Under the tail of a spraying drone hangs a 5.8 kg petrol generator. This part joins it to four rubber mounts.

Origin on the crank axis, x sideways, y rearward:
- The engine's flat top, 92 x 92 mm, has M6 threads 12 mm deep at (±38, ±38).
- The mounts are 20 mm across, with M6 threads 7 mm deep in their lower ends, all in one plane, at (±108, -42) and (±56, 84).
- Three generator leads, two coolant hoses and a harness rise through the region x = -32 to 36, y = 52 to 77.
- Loads: 3 g on landing, 171 N in all, and 7.5 N m about the crank axis.
- The rubber should do the yielding, not this part.
- Petrol, rain and engine vibration reach it. Yearly need: 400.

All the faces to be joined are flat and parallel, so a plate does it: 4 mm 6061, laser-cut and anodised, with no bends.

The engine hangs nearer the front mounts, which take two thirds of the load: 57 N each at 3 g. From a front mount to the engine's screws is 70 mm sideways, so the moment is 4 N m. Even a strip 40 mm wide would see only 37 MPa, against 276. The plate is wider than that nearly everywhere, and so stays stiff beside the rubber.

The outline follows the mounts, 242 mm wide in front and 140 behind, with 13 to 14 mm from the hole centres to the nearest edges. A window of 82 x 35 mm, x = ±41 and y = 47 to 82, passes leads and hoses; its corners are rounded to 5. Behind it a 15 mm strip still joins the two rear mounts. The window's bare edge shakes with the engine: at 74 x 28 mm it would clear the leads and hoses by only 1 mm in front and at one side, and could chafe them through. This size leaves at least 5 mm all round. Beside the window the plate is 29 mm wide; a rear mount's 28.5 N, 46 mm behind the engine's screws, gives 1.3 N m and 17 MPa there. Leads and hoses also need a braided sleeve where they pass the edge, 30 mm long and at most 1 mm thick, which still leaves 4 mm; it is asked of their designer. A 70 mm hole over the crank axis saves about 42 g and stays 15 mm clear of the engine's screw holes. All screw holes are 6.6 mm.

CAD program (build123d, mm):

```python
"""Engine plate. The crank axis stands at x = 0, y = ENGINE_Y; +x is the drone's left side, and the engine's top bears on z = 0."""

import math
from build123d import *

CLEAR = {3: 3.4, 4: 4.5, 5: 5.5, 6: 6.6}  # clearance holes
ENGINE_Y = 200
ENGINE_PLATE_T = 4
ENGINE_MOUNTS = [(x * side, y) for x, y in ((108, 158), (56, 284)) for side in (-1, 1)]
ENGINE_SCREWS = [(x, y) for x in (-38, 38) for y in (-38, 38)]
ENGINE_PLATE_WINDOW = (41, 247, 282)  # half its width, front and rear edges: 5 mm clear of leads and hoses


def prism(sketch, z0, z1, at=Plane.XY, mode=Mode.ADD, taper=0):
    """Extrudes a flat sketch from z0 to z1 along the plane's normal."""
    for face in (at.offset(z0) * sketch).faces():
        way = at.z_dir * math.copysign(1, z1 - z0)
        extrude(face if face.normal_at().dot(way) > 0 else -face, abs(z1 - z0), taper=taper, mode=mode)


def outline(corners, r=0):
    with BuildSketch() as sketch:
        Polygon(*corners, align=None)
        if r:
            fillet(sketch.vertices(), r)
    return sketch.sketch


def oblong(x0, x1, y0, y1, r=0):
    return outline([(x0, y0), (x1, y0), (x1, y1), (x0, y1)], r)


def block(x, y, z, r=0, mode=Mode.ADD, taper=0):
    prism(oblong(*sorted(x), *sorted(y), r), *z, mode=mode, taper=taper)


def holes(places, d, z0, z1, at=Plane.XY, mode=Mode.SUBTRACT):
    with BuildSketch(at.offset(min(z0, z1))) as pattern:
        with Locations(*places):
            Circle(d / 2)
    extrude(pattern.sketch, abs(z1 - z0), mode=mode)


def both_sides(corners):
    """The whole outline from the corners of its left half."""
    return [*corners, *((-x, y) for x, y in reversed(corners) if x)]


def shifted(places, x, y):
    return [(u + x, v + y) for u, v in places]


(ax, ay), (bx, by) = ENGINE_MOUNTS[1], ENGINE_MOUNTS[3]
with BuildPart() as plate:
    prism(outline(both_sides([(ax + 13, ay - 13), (ax + 13, ay + 14), (bx + 14, by - 40), (bx + 14, by + 13)]), 10), 0, ENGINE_PLATE_T)
    holes([*ENGINE_MOUNTS, *shifted(ENGINE_SCREWS, 0, ENGINE_Y)], CLEAR[6], 0, ENGINE_PLATE_T)
    holes([(0, ENGINE_Y)], 70, 0, ENGINE_PLATE_T)
    block((-ENGINE_PLATE_WINDOW[0], ENGINE_PLATE_WINDOW[0]), ENGINE_PLATE_WINDOW[1:], (0, ENGINE_PLATE_T), 5, Mode.SUBTRACT)

result = plate.part
```
